A robot's cross axis hangs on the front face of this cantilever, which stands on a carriage plate; 11 kg acts 558 mm out from the middle of the foot, the whole arm makes 87 N m there at rest, and a hard stop adds 360 N m about the upright. From that middle and the foot's plane, the plate offers eight M6 screws at ±26, ±39, ±65 and ±78 mm and 6 mm dowels at ±52 mm, all in one line 16 mm behind the front face, while the axis needs M5 threads at 144, 331, 481 and 631 mm, 47.5 and 72.5 mm up, and 5 mm dowels at 163 and 323 mm, 86.5 mm up. A drag chain runs 34 mm behind the front face on a tray held from below by M4 screws at 160, 315, 470 and 625 mm in the same line as the foot's screws, and a 28 mm cable bush crosses at 0 mm, 19 mm up; we build 150 a year.

The arm needs height against its weight and closed cells against twist, so I extrude a three-cell section in 6063-T6, 121 mm high and 730 mm long. At 32 mm thick it clears the chain by 2 mm.

Metal goes where screws need it. The front wall is 7 mm for the M5 threads and the floor 9 mm for the M6; the other walls are 3.5 mm. The exception is a bead inside the back wall, 70 mm up, which makes it 7 mm thick there though no screw uses it. That is 70 g for nothing, and the bead must come out of the section before the die is cut. One inner web stands 87 mm up, right behind the 5 mm dowels.

Three reliefs, 4 mm deep, keep the middle of the front face clear of the axis, which rests on four pads at its screws and on a narrow rim above and below. With the front wall alone counted, 108 N at 480 mm beyond the last foot screw bends it 0.07 mm.

In a hard stop the dowels would see 360 / 0.104 = 3.5 kN each if the screws' friction gave nothing. On a hole 6 mm wide and 6 mm deep that is 97 MPa. The upper back corner is sloped.

The model, in CadQuery:

```python
"""Beam.

x points forward, y out along the arm, z up. The front face lies at x = 4, the middle of the foot at y = 0 and its plane at z = 0.
ARM_Z and the z of CABLE_HOLE are heights over a level 110 mm below the foot.
"""

import math
import cadquery as cq

INSIDE_R = 1.5  # corners of the section
ADAPTER_TOP = 110
BEAM_FACE, BEAM_T, BEAM_HEIGHT = 4, 32, 121
BEAM_TOP, BEAM_SLOPE_FROM = 16.5, 92
BEAM_Y = (-85, 645)
BEAM_FRONT, BEAM_WALL, BEAM_FLOOR = 7, 3.5, 9
BEAM_WEBS = (57, 87)
BEAM_BEAD = (70, 7, 3.5)
BEAM_LINE = BEAM_FACE - BEAM_T / 2
BEAM_SCREWS, BEAM_DOWELS, BEAM_DOWEL = (-78, -65, -39, -26, 26, 39, 65, 78), (-52, 52), 6
BEAM_RELIEF_Y = ((175, 311), (345, 467), (495, 617))  # between the pads that carry the Y module
BEAM_RELIEF_HEIGHT, BEAM_RELIEF_DEPTH = 90, 4
CABLE_HOLE_Y, CABLE_HOLE_Z, CABLE_HOLE_D = 0, 129, 28  # through the beam; each lead's in-line plug passes beside the other cables
ARM_Z, ARM_START = 170, 126  # middle of the Y module, drive end of its base
Y_RAIL = -26.5
Y_MOUNT_BOLT, Y_MOUNT_APART, Y_MOUNT_SCREWS = 5, 25, (-18, -205, -355, -505)
Y_MOUNT_DOWEL, Y_MOUNT_DOWELS = 5, (-37, -197)  # the upper rail shuts the dowels in
Y_TRAY_SCREWS = (160, 315, 470, 625)
BOTH = (-1, 1)


def rectangle(x0, x1, y0, y1):
    return [(x0, y0), (x1, y0), (x1, y1), (x0, y1)]


def beam_section():
    """The outline and its three cells."""
    back = BEAM_FACE - BEAM_T
    outline = [(back, 0), (BEAM_FACE, 0), (BEAM_FACE, BEAM_HEIGHT), (BEAM_FACE - BEAM_TOP, BEAM_HEIGHT), (back, BEAM_SLOPE_FROM)]
    left, right, web = back + BEAM_WALL, BEAM_FACE - BEAM_FRONT, BEAM_WALL / 2
    lean = (BEAM_T - BEAM_TOP) / (BEAM_HEIGHT - BEAM_SLOPE_FROM)
    slope = back + BEAM_WALL * math.hypot(1, lean)
    roof, (bead_z, bead_h, bead_t) = BEAM_HEIGHT - BEAM_WALL, BEAM_BEAD
    bead = [(left, bead_z + bead_h), (left + bead_t, bead_z + bead_h / 2), (left + bead_t, bead_z - bead_h / 2), (left, bead_z - bead_h)]
    cells = [rectangle(left, right, BEAM_FLOOR, BEAM_WEBS[0] - web),
             rectangle(left, right, BEAM_WEBS[0] + web, BEAM_WEBS[1] - web) + bead,
             [(left, BEAM_WEBS[1] + web), (right, BEAM_WEBS[1] + web), (right, roof), (slope + lean * (roof - BEAM_SLOPE_FROM), roof)]]
    return outline, cells


def front_holes(d, depth, at):
    """Holes into the front face, at points (y, z)."""
    return cq.Workplane("YZ", origin=(BEAM_FACE, 0, 0)).pushPoints(at).circle(d / 2).extrude(-depth)


def foot_holes(d, depth, ys):
    """Holes up into the foot, along its middle line."""
    return cq.Workplane("XY").pushPoints([(BEAM_LINE, y) for y in ys]).circle(d / 2).extrude(depth)


outline, cells = beam_section()
length = BEAM_Y[1] - BEAM_Y[0]
middle = ARM_Z - ADAPTER_TOP

# The outer edges of the slope are rounded
part = (
    cq.Workplane("XZ", origin=(0, BEAM_Y[0], 0))
    .polyline(outline).close().extrude(-length)
    .faces("not(|X or |Y or |Z)").edges("|Y").fillet(INSIDE_R)
)

for cell in cells:
    part = part.cut(
        cq.Workplane("XZ", origin=(0, BEAM_Y[0], 0))
        .polyline(cell).close().extrude(-length)
        .edges("|Y").fillet(INSIDE_R)
    )

for y0, y1 in BEAM_RELIEF_Y:
    part = part.cut(
        cq.Workplane("YZ", origin=(BEAM_FACE, (y0 + y1) / 2, middle))
        .rect(y1 - y0, BEAM_RELIEF_HEIGHT).extrude(-BEAM_RELIEF_DEPTH)
        .edges("|X").fillet(12)
    )

# module screws
part = part.cut(front_holes(
    Y_MOUNT_BOLT, BEAM_FRONT,
    [(ARM_START - x, middle + s * Y_MOUNT_APART / 2) for s in BOTH for x in Y_MOUNT_SCREWS]))
# module dowels
part = part.cut(front_holes(Y_MOUNT_DOWEL, 5, [(ARM_START - x, middle - Y_RAIL) for x in Y_MOUNT_DOWELS]))
# cable hole
part = part.cut(front_holes(CABLE_HOLE_D, BEAM_T, [(CABLE_HOLE_Y, CABLE_HOLE_Z - ADAPTER_TOP)]))
# adapter screws
part = part.cut(foot_holes(6, BEAM_FLOOR, BEAM_SCREWS))
# dowels
part = part.cut(foot_holes(BEAM_DOWEL, 6, BEAM_DOWELS))
# tray screws
part = part.cut(foot_holes(4, BEAM_FLOOR, Y_TRAY_SCREWS))

result = part
```
